Where a drone's front leg crosses the tube that ties left leg to right, landing loads try to open the corner. A brace below the crossing has to stop that.

- Leg: 38 mm tube. Cross tube: 28 mm tube. Both are 6061 aluminium.
- Their axes cross at one point, the datum. Between the leg's lower part and the cross tube's inward part the angle is 111.7°.
- The brace lies in the plane of those two axes.
- Normal touchdown on ice puts 0.4 kN·m on the corner, opening it. Nothing may yield.
- The same piece must fit left and right.
- It works outdoors, close to wet ground.
- 80 are needed a year.

A straight tie across the corner turns the moment into a pull, which a light tube carries well. It meets both axes 105 mm from the crossing, so it passes 59 mm from the corner. If it takes the whole 0.4 kN·m, the pull is 6.8 kN.

An 18 × 1.5 mm tube has 78 mm² of metal and sees 87 MPa. 6061 yields at about 110 MPa beside a weld. A 1 mm wall would reach 127.

The piece is sawn from 6061-T6 tube and welded to its neighbours. One end is notched to the 38 mm leg, the other to the 28 mm cross tube. The 3 mm welding vent sits at mid-length, in the plane of the corner. The piece is therefore symmetric about that plane, and one part serves both sides.

The vent faces down, but the brace slopes down to the leg. Left open, it lets in water that then stands in the lower half, below the hole. So once the frame is welded and painted, and the brace is dry inside, a drop of sealant closes the 3 mm hole.

The part in CadQuery (millimetres):

```python
"""Front gusset.

The origin is on the leg's axis, 105 mm down the leg from the crossing.
X runs along the brace to the cross tube's axis, and Z points to the crossing's side.
"""

import math
import cadquery as cq

ARM_ANGLES = (30, 90, 150, 210, 270, 330)
SKID_D, SKID_Y = 40, 600
FRONT_FOOT_X = -745
LEG_TUBE, CROSS_TUBE, GUSSET_TUBE = (38, 4.5), (28, 2), (18, 1.5)  # diameter, wall
GUSSET_REACH = 105
RAIL = 32
WAIST_Z, WAIST_Y = 773, 300  # the legs end RAIL below this height, this far to either side of the middle
WAIST_X = WAIST_Y / math.tan(math.radians(ARM_ANGLES[0]))
VENT_D = 3  # lets the air out of a tube while it is welded shut; closed with sealant after painting

# The brace, the leg and the level cross tube form a triangle with two equal sides of GUSSET_REACH.
foot = cq.Vector(FRONT_FOOT_X, -SKID_Y, SKID_D / 2)
top = cq.Vector(-WAIST_X, -WAIST_Y, WAIST_Z - RAIL)
leg = (top - foot).normalized()
angle = math.acos(leg.y) / 2  # between the brace and either tube
length = 2 * GUSSET_REACH * math.cos(angle)
vent_x = round(length * 0.5)


def notch(x, way, d):
    """The room taken by a tube whose axis crosses the brace's at x; way is its direction up to the crossing."""
    plane = cq.Plane(origin=(x, 0, 0), xDir=(0, 1, 0), normal=way)
    return cq.Workplane(plane).circle(d / 2).extrude(GUSSET_REACH, both=True)


d, wall = GUSSET_TUBE
tube = cq.Workplane("YZ").circle(d / 2).circle(d / 2 - wall).extrude(length)
tube = tube.cut(notch(0, (math.cos(angle), 0, math.sin(angle)), LEG_TUBE[0]))
tube = tube.cut(notch(length, (-math.cos(angle), 0, math.sin(angle)), CROSS_TUBE[0]))

vent = cq.Workplane("XY").center(vent_x, 0).circle(VENT_D / 2).extrude(-d / 2)

result = tube.cut(vent)
```
